- This piece ties the rear end of a welding gun's guide rod to the bracket that holds the cylinder's tail. It also anchors the rod of the gun's balance spring.
- Datum: the guide rod's axis, at the piece's front face.
- Guide rod: 25 mm, ending in two flats 18.9 mm apart and 4.5 long, with an M10 thread 23 deep. The piece must not turn on it.
- Spring rod: M8, parallel, 26.5 mm outboard. It is screwed in from the front and locked by two nuts behind. It pushes rearward with up to 500 N.
- Bracket link: a flat face 17 mm inboard, 50 mm wide. Two M8 screws enter 12.5 mm behind the front face, 16 mm either side of the axis, and reach 11.5 mm in.
- The robot's adapter lies in a plane 35 mm outboard.
- Shop air with spatter and damp; 150 a year.

Three joints meet in a small block, and none is loaded hard, so I mill it from mild steel bar and blacken it: 51 x 50 x 25 mm. Its outer face stays 1 mm inside the robot adapter's plane.

A slot 19 mm wide and 4 deep takes the guide rod's flats. It stops the block from turning without a pin, and the rod's end lands squarely on its floor. An M10 screw from behind pulls the two together. Its head is sunk 11 mm, which leaves 10 mm of steel between head and rod.

The spring rod's M8 thread runs through the full 25 mm, so the 500 N is spread over many turns and the rod can be moved before it is locked. About 3.5 mm of metal stays outside that thread.

The two link threads are 14 mm deep for 11.5 mm of screw, and pass either side of the M10 head's seat with about 4 mm between.

The part in OpenSCAD (millimetres):

```openscad
// Rod block.
//
// x runs outboard and y rearward from the front face. The guide rod's axis, the brief's datum, is at x = 83, z = 0.

$fn = 96;
eps = 0.01;

POINT = tan(20);  // height of a drill's point over its radius
GUIDE_X = 83;
SPRING_X = 109.5;
LEG_OUT = 117;
GUIDE_KEY = 19;
GUIDE_KEY_DEPTH = 4;
BRACKET_L = 25;
BRACKET_T = 50;
LINK_OUT = 66;
LINK_SCREW_Z = 16;
LINK_TAP_D = 8;
LINK_TAP_DEPTH = 14;  // of the thread
LINK_TAP_CORE = 6.8;  // the drill that goes first
LINK_TAP_DRILLED = LINK_TAP_DEPTH + 2.5 * 1.25;  // how deep that drill's full diameter goes
GUIDE_END_HOLE_D = 10.5;
GUIDE_END_SEAT_D = 17;  // counterbore
GUIDE_END_SEAT_DEPTH = 11;
SPRING_ROD_HOLE_D = 8;


// A hole through the bracket, along y.
module through_hole(d) {
    translate([0, -eps, 0])
        rotate([-90, 0, 0])
            cylinder(d = d, h = BRACKET_L + 2 * eps);
}

// A blind tapped hole, down from its mouth at z = 0.
module link_tap() {
    rotate_extrude()
        polygon([
            [0, eps],
            [LINK_TAP_D / 2, eps],
            [LINK_TAP_D / 2, -LINK_TAP_DEPTH],
            [LINK_TAP_CORE / 2, -LINK_TAP_DEPTH],
            [LINK_TAP_CORE / 2, -LINK_TAP_DRILLED],
            [0, -LINK_TAP_DRILLED - LINK_TAP_CORE / 2 * POINT]
        ]);
}

module block() {
    difference() {
        translate([LINK_OUT, 0, -BRACKET_T / 2])
            cube([LEG_OUT - LINK_OUT, BRACKET_L, BRACKET_T]);

        translate([GUIDE_X - GUIDE_KEY / 2, -eps, -BRACKET_T / 2 - eps])
            cube([GUIDE_KEY, GUIDE_KEY_DEPTH + eps, BRACKET_T + 2 * eps]);

        translate([GUIDE_X, 0, 0]) {
            through_hole(GUIDE_END_HOLE_D);
            translate([0, BRACKET_L - GUIDE_END_SEAT_DEPTH, 0])
                rotate([-90, 0, 0])
                    cylinder(d = GUIDE_END_SEAT_D, h = GUIDE_END_SEAT_DEPTH + eps);
        }

        translate([SPRING_X, 0, 0])
            through_hole(SPRING_ROD_HOLE_D);

        for (z = [-LINK_SCREW_Z, LINK_SCREW_Z])
            translate([LINK_OUT, BRACKET_L / 2, z])
                rotate([0, -90, 0])
                    link_tap();
    }
}

block();
```
